The lid of a fibre cleaver swings down to pinch bare glass, and carries a sprung presser that breaks it. Datum: hinge axis at the lid's middle; x forward, y to the far side, z up.

- Body lug: 13 mm wide, corners 5.6 mm from the axis. Two bearings, 7 x 3 mm, bonded in; the far one's flange seats at y = 12.5.
- Clamp bars 20.5 x 4 mm: x = 27.3, y = ±7.75, backs at z = 3.84, M1.6 screws 16.5 mm apart.
- Presser 10.6 x 7.2 mm, corners R1.8, centred at x = 25.2, y = -1.6; its 10 mm wide shoulder rests at z = 11.4.
- Cover over it at z = 14.5: M2 at x = 17.3 and 35.3.
- Magnet 12 x 2 x 3 mm: x = 47.7, underside z = -2.3.
- Stop screw: x = 47.7, y = -9.4, tip z = -2.1.
- Stays open past 100° on the body's edge at x = -4.7, z = -6.1.
- 100 N down at x = 26.3. 4,000 a year.

Bearings, clamps and presser must stay in line, so one piece of aluminium 6061 is milled, tumbled and anodised.

It is 25 mm wide. A 14.2 mm fork clears the lug and leaves two 5.4 mm ears, bored through together at 7.02 mm; the 0.02 mm is for the compound. The underside is cut away to z = 7.4 for the fibre, and a boss comes down to z = 3.84 for the clamp bars.

The presser's guide has 0.06 mm play each side and a wider step at z = 11.4. Beside that step 14.5 mm of width remains, 7.1 mm thick. The press bends it by 100 x 26.3 x 21.4 / 47.7 = 1,180 N·mm, about 10 MPa.

A 3.8 mm front leg ends at z = -2.1 on the stop screw, with the magnet 0.2 mm proud of it. The nose overhangs the leg by 2.1 mm for a fingertip. The flat back, 4.7 mm behind the axis, meets the body's edge just past 104°.

The model, in CadQuery:

```python
"""Lid."""

import cadquery as cq

PITCH = {1.6: 0.35, 2: 0.4, 2.5: 0.45, 3: 0.5}
TAP_DEPTH = 4.7
EDGE = 0.4  # chamfer on the anodised pieces
BEARING_BOND = 0.02
DECK = 30  # above the bench
CLAMP_X, CUT_Y, FIBRE_Z = 32, 44, 32.5  # middle of the clamps, plane of the blade, face of the lower pads
CLAMP_GAP = 15.5  # between the clamps' middles
HINGE_X = 4.7
SEAT_PLAY = 0.1
BEARING_D = 7
LID_W, LID_TOP, LID_BACK, LID_CROWN, LID_BROW = 25, 14.5, 10.3, 12.8, 38.9
NOSE_X, NOSE_TOP, NOSE_LOW, NOSE_ROOT, NOSE_R = 51.7, 12.1, 9.6, 6.8, 2.5
LEG_IN, LEG_OUT, LEG_GAP, WINDOW_TOP, WINDOW_R = 45.8, 49.6, 0.4, 7.4, 3
FORK_W, FORK_TOP, BOSS_L = 14.2, 6.8, 21
MAGNET_L, MAGNET_W, MAGNET_H, MAGNET_GAP = 12, 2, 3, 0.2
CAP_X = 31
CAP_PITCH = 18
BAR_PITCH = 16.5
BAR_W = 4
BAR_H = 3.7
PAD_T = 1
PAD_PROUD = 0.15
PAD_SQUEEZE = 0.01  # set by the lid's stop screw: about 6 N on the pads with a fibre, of the 11 N that the magnet gives there
ANVIL_X, ANVIL_MIDDLE = 31.7, (-1.8, -1.6)  # the presser's tip, and the middle of its guide from there
ANVIL_L, ANVIL_W, ANVIL_R, ANVIL_H, ANVIL_PLAY = 10.6, 7.2, 1.8, 12, 0.06
FLANGE_W = 10
FLANGE_T = 1
TIP_BELOW = 0.6
ANVIL = cq.Vector(ANVIL_X, CUT_Y, FIBRE_Z - TIP_BELOW + PAD_T)
BAR_SEAT = BAR_H + PAD_PROUD  # from the fibre to a bar's back
BOSS_X, BOSS_Z = CLAMP_X - HINGE_X, BAR_SEAT - PAD_SQUEEZE
LEG_X, LEG_Z = (LEG_IN + LEG_OUT) / 2, DECK + LEG_GAP - FIBRE_Z
FLANGE_SEAT = ANVIL.z + ANVIL_H - FLANGE_T - FIBRE_Z
SIDES = (-1, 1)
CLAMPS = [CUT_Y + s * CLAMP_GAP / 2 for s in SIDES]
BAR_SCREWS = [(CLAMP_X + s * BAR_PITCH / 2, y) for y in CLAMPS for s in SIDES]


def corners(body, *points):
    """Edges along y, by their x and z."""
    return body.newObject([body.edges(cq.selectors.NearestToPointSelector((x, 0, z))).val() for x, z in points])


def tapped(body, plane, points, d):
    """Blind thread, drilled three pitches deeper."""
    for bore, depth in (d, TAP_DEPTH), (d - PITCH[d], TAP_DEPTH + 3 * PITCH[d]):
        body = body.copyWorkplane(cq.Workplane(plane)).pushPoints(points).hole(bore, depth)
    return body


lid = (
    cq.Workplane("XZ", origin=(0, LID_W / 2, 0))
    .moveTo(-HINGE_X, 0)
    .threePointArc((0, -HINGE_X), (HINGE_X, 0))
    .lineTo(HINGE_X, WINDOW_TOP)
    .lineTo(LEG_IN, WINDOW_TOP)
    .lineTo(LEG_IN, LEG_Z)
    .lineTo(LEG_OUT, LEG_Z)
    .lineTo(LEG_OUT, NOSE_ROOT)
    .lineTo(NOSE_X, NOSE_LOW)
    .lineTo(NOSE_X, NOSE_TOP)
    .lineTo(LID_BROW, LID_TOP)
    .lineTo(LID_CROWN, LID_TOP)
    .lineTo(-HINGE_X, LID_BACK)
    .close()
    .extrude(LID_W)
)
lid = corners(lid, (HINGE_X, WINDOW_TOP), (LEG_IN, WINDOW_TOP), (LEG_OUT, NOSE_ROOT)).fillet(WINDOW_R)
lid = corners(lid, (-HINGE_X, LID_BACK), (NOSE_X, NOSE_LOW)).fillet(2)
lid = corners(lid, (NOSE_X, NOSE_TOP)).fillet(0.6)
lid = lid.faces("|Y").edges().chamfer(EDGE)

plan = (
    cq.Workplane("XY", origin=(-2 * HINGE_X, 0, 0))
    .box(NOSE_X + 2 * HINGE_X, LID_W, 2 * LID_W, centered=(False, True, True))
    .edges("|Z and >X")
    .fillet(NOSE_R)
)
lid = lid.intersect(plan)

# fork over the body's lug
fork = cq.Workplane("XY", origin=(-HINGE_X, 0, -HINGE_X)).box(
    2 * HINGE_X + WINDOW_R, FORK_W, FORK_TOP + HINGE_X, centered=(False, True, False)
)
lid = lid.cut(fork)
lid = lid.copyWorkplane(cq.Workplane("XZ", origin=(0, -LID_W / 2, 0))).cskHole(
    BEARING_D + BEARING_BOND, BEARING_D + 0.6, 90
)

# carries the upper clamps
boss = cq.Workplane("XY", origin=(BOSS_X, 0, BOSS_Z)).box(
    BOSS_L, CLAMP_GAP + BAR_W, WINDOW_TOP - BOSS_Z, centered=(True, True, False)
)
lid = lid.union(boss)

for width, floor in (ANVIL_W + 2 * ANVIL_PLAY, 0), (FLANGE_W + 0.5, FLANGE_SEAT):  # the anvil's guide and shoulder
    guide = (
        cq.Workplane("XY", origin=(ANVIL_X - HINGE_X + ANVIL_MIDDLE[0], ANVIL_MIDDLE[1], floor))
        .rect(ANVIL_L + 2 * ANVIL_PLAY, width)
        .extrude(LID_TOP)
        .edges("|Z")
        .fillet(ANVIL_R)
    )
    lid = lid.cut(guide)

magnet = (
    cq.Workplane("XY", origin=(LEG_X, 0, LEG_Z))
    .slot2D(MAGNET_L + MAGNET_W + SEAT_PLAY, MAGNET_W + SEAT_PLAY, 90)
    .extrude(MAGNET_H + MAGNET_GAP - LEG_GAP)
)
lid = lid.cut(magnet)

boss_face = cq.Plane(origin=(0, 0, BOSS_Z), xDir=(1, 0, 0), normal=(0, 0, -1))
lid = tapped(lid, boss_face, [(x - HINGE_X, CUT_Y - y) for x, y in BAR_SCREWS], 1.6)
top_face = cq.Plane(origin=(0, 0, LID_TOP), xDir=(1, 0, 0), normal=(0, 0, 1))
lid = tapped(lid, top_face, [(CAP_X - HINGE_X + s * CAP_PITCH / 2, 0) for s in SIDES], 2)

result = lid
```
